On the palm side of a robotic finger's middle link, a window in the metal has to be closed with something pleasant to touch. From the link's first joint axis, with z toward the palm, its top face lies at z = 4.5 and is 14 mm wide as far as x = 17.6, then 10.2 mm. The window runs from x = 10.4 to 21 and is 7.2 mm wide, with 2.1 mm corners. When the finger curls, the previous link's cover swings in to x = 9.5, and the fingertip's pad comes back to x = 19.4, but only at z = 9.9; short of x = 22 it stays above z = 7.4. It carries only light contact, indoors, and thirty are needed a year.

What limits this cover at the rear is the curled finger, which leaves it free from x = 9.5. At the front the pad passes over it, at least 1.1 mm above its top at z = 6.3. From x = 9.9 to 18.4 the plate is as wide as the link, 14 mm. If it ended there, 2.6 mm of the window would stay open, so it runs on to x = 21.5, 0.5 mm past the window's front end. Beyond x = 18.4 it is 10 mm wide, to pass between the fingertip's cheeks, which are 11.2 mm apart. It is 1.8 mm thick, and its top edges are rounded 1.2 mm for the touch.

There is no load that calls for a screw, so it is glued. A key of 10.2 × 6.8 mm, 2 mm deep, reaches into the window. It has 0.2 mm of play at the sides and at both ends. If it ended at x = 18, it would have 3 mm at the front, and the cover could slide forward while the glue sets. It takes sideways pushes afterwards.

Printed resin suits thirty a year without a mould. The supports stand on the key's side, so the marks they leave are hidden.

The model, in build123d:

```python
"""Middle cover."""

import math
from collections import namedtuple
from build123d import *

Finger = namedtuple("Finger", "x y proximal middle tip mcp pip spread")
FINGER_PITCH = 21.5
MIDDLE_Y = 12.5
FINGERS = {"index": Finger(135, MIDDLE_Y + FINGER_PITCH, 42, 26, 31, -5, 46, (0, 25)),
           "middle": Finger(136, MIDDLE_Y, 50, 26, 31, -13, 44, None),
           "ring": Finger(133, MIDDLE_Y - FINGER_PITCH, 42, 26, 25, -10, 68, (-25, 0)),
           "little": Finger(127.5, MIDDLE_Y - 2 * FINGER_PITCH, 29, 17, 16, 2, 36, (-50, 0))}
LINK_START = 8.8
MIDDLE_H = 4.5
UP = (0, 0, 1)
AHEAD = (1, 0, 0)
FAR = (0, 1, 0)


def outline(*corners):
    """A closed outline through corners (u, v), each rounded by a third number."""
    spots, path = [Vector(*c[:2]) for c in corners], []
    for k, corner in enumerate(corners):
        at = spots[k]
        a, b = (spots[k - 1] - at).normalized(), (spots[(k + 1) % len(spots)] - at).normalized()
        r, half = (corner[2] if len(corner) > 2 else 0), math.acos(max(-1, min(1, a.dot(b)))) / 2
        path.append([at + a * r / math.tan(half), at + (a + b).normalized() * (r / math.sin(half) - r), at + b * r / math.tan(half)] if r else [at])
    with BuildSketch(mode=Mode.PRIVATE) as sketch:
        with BuildLine():
            for before, corner in zip(path[-1:] + path, path):
                if (corner[0] - before[-1]).length > 1e-6:
                    Line(before[-1], corner[0])
                if len(corner) == 3:
                    ThreePointArc(*corner)
        make_face()
    return sketch.sketch


def oblong(u0, v0, u1, v1, r=0):
    return outline((u0, v0, r), (u1, v0, r), (u1, v1, r), (u0, v1, r))


def pad(axis, start, end, *sketches, mode=Mode.ADD):
    """Extrudes sketches along an axis: drawn in (y, z) for "x", (x, z) for "y" and (x, y) for "z"."""
    plane, along = {"x": (Plane.YZ.offset(start), AHEAD), "y": (Plane.XZ.offset(-start), FAR), "z": (Plane.XY.offset(start), UP)}[axis]
    for sketch in sketches:
        extrude(plane * sketch, end - start, dir=along, mode=mode)


length = FINGERS["index"].middle
with BuildPart() as cover:
    start, neck, end = LINK_START + 1.1, length - 7.6, length - 4.5  # from the neck on it passes between the fingertip's cheeks
    pad("z", MIDDLE_H, MIDDLE_H + 1.8, outline((start, -7, 1.5), (neck, -7, 1.5), (neck, -5, 0.3), (end, -5, 1.5),
                                               (end, 5, 1.5), (neck, 5, 0.3), (neck, 7, 1.5), (start, 7, 1.5)))
    fillet(cover.edges().group_by(Axis.Z)[-1], 1.2)
    pad("z", MIDDLE_H - 2, MIDDLE_H, oblong(LINK_START + 1.8, -3.4, length - 5.2, 3.4, 2))

result = cover.part
```
